Our six-wheeled rover turns by scrubbing its wheels sideways over sand, stones and floors, so it needs tyres that grip and last. We use 300 a year, and our own printers can't run soft materials.

The rim is 35 mm across and 26 mm wide. It has two ridges round it, 0.7 mm high and 2 mm wide, each starting 2.4 mm in from an edge. Its inner edge has a notch 3.2 mm wide and 1.8 mm deep. In line with that notch, 11.5 mm from the same edge, a set screw is tightened from outside with a 1.5 mm hex key while the tyre is on.

The wheel must stand 52 mm across its tread; the neighbouring axle is 60 mm away. A tyre carries up to 8 N. Keep it light, since every gram counts six times.

Grip and scrubbing call for an elastomer. TPU resists wear and can be moulded in a small hand-loaded tool, which suits 300 a year.

To save mass the tyre is a hollow shell: tread and sidewalls are 2.4 mm thick, with 4.6 mm of air over the rim. The beads are moulded 34.2 mm inside and stretch 2.3% onto the 35 mm rim, outside its ridges. A nub on the inner bead lies in the notch and keeps a 3 mm hole, through one rib of the tread, over the set screw.

Twelve ribs, 1.5 mm high, cross the tread in a wave so that they hold sideways too. Four mould segments form three ribs each. The outer ribs stand 30° off the draw, and the wave adds 2.8°, so flanks of 33° just let the segments pull off. The tyre is then left free on its plug and is peeled off.

The model, in build123d:

```python
"""Tyre."""

import math
from build123d import *

UP = (Align.CENTER, Align.CENTER, Align.MIN)
BORE_LEAD_IN = 0.5
WHEEL_W = 26
RIM_D = 35
RIM_WALL = 1.3
SET_Z = 11.5
KEY_HOLE = 3  # through the tread, for the set screw's key
NUB_W, NUB_H = 3, 1.8  # on the inner bead; it lies in a notch of the rim and keeps the key hole over the screw
TYRE_D, TYRE_EDGE, TYRE_STRETCH = 49, 0.8, 0.8
TREAD_T, SIDEWALL_T, HOLLOW_R = 2.4, 2.4, 2.5
RIBS, RIB_H, RIB_TIP, RIB_WAVE = 12, 1.5, 1.2, 1.2
RIB_FLANK = 33  # lets a quarter of the tread's mould draw off three ribs
WHEEL_R = TYRE_D / 2 + RIB_H


def key_hole():
    """Through one of the tread's ribs, on +y."""
    with BuildPart() as hole:
        with BuildSketch(Plane.XZ.offset(-RIM_D / 2)):
            with Locations((0, SET_Z)):
                Circle(KEY_HOLE / 2)
        extrude(amount=-WHEEL_R + RIM_D / 2 - 1)
    return hole.part


bead, r = (RIM_D - TYRE_STRETCH) / 2, TYRE_D / 2
foot = RIB_TIP / 2 + (RIB_H + 1) * math.tan(math.radians(RIB_FLANK))
with BuildPart(mode=Mode.PRIVATE) as rib:  # one wave across the tread
    for n in range(9):
        turn = -math.degrees(RIB_WAVE / r) * math.sin(n * math.pi / 4)
        with BuildSketch(Plane(Location((0, 0, n * WHEEL_W / 8), (0, 0, turn)))):
            Polygon((r - 1, -foot), (WHEEL_R, -RIB_TIP / 2), (WHEEL_R, RIB_TIP / 2), (r - 1, foot), align=None)
    loft()
with BuildPart() as tyre:
    with BuildSketch(Plane.XZ) as section:
        with Locations((bead, 0)):
            Rectangle(r - bead, WHEEL_W, align=Align.MIN)
        chamfer(section.vertices().group_by(Axis.X)[-1], TYRE_EDGE)
        with Locations((bead, WHEEL_W / 2)):
            RectangleRounded(2 * (r - TREAD_T - bead), WHEEL_W - 2 * SIDEWALL_T, HOLLOW_R, mode=Mode.SUBTRACT)
        chamfer(section.vertices().group_by(Axis.X)[0].sort_by(Axis.Y)[1::2], BORE_LEAD_IN)  # each bead's leading edge
    revolve(axis=Axis.Z)
    with PolarLocations(0, RIBS):
        add(rib.part)
    with Locations((0, RIM_D / 2, 0)):
        Box(NUB_W, 2 * RIM_WALL, NUB_H, align=UP)
    add(key_hole(), mode=Mode.SUBTRACT)

result = tyre.part
```
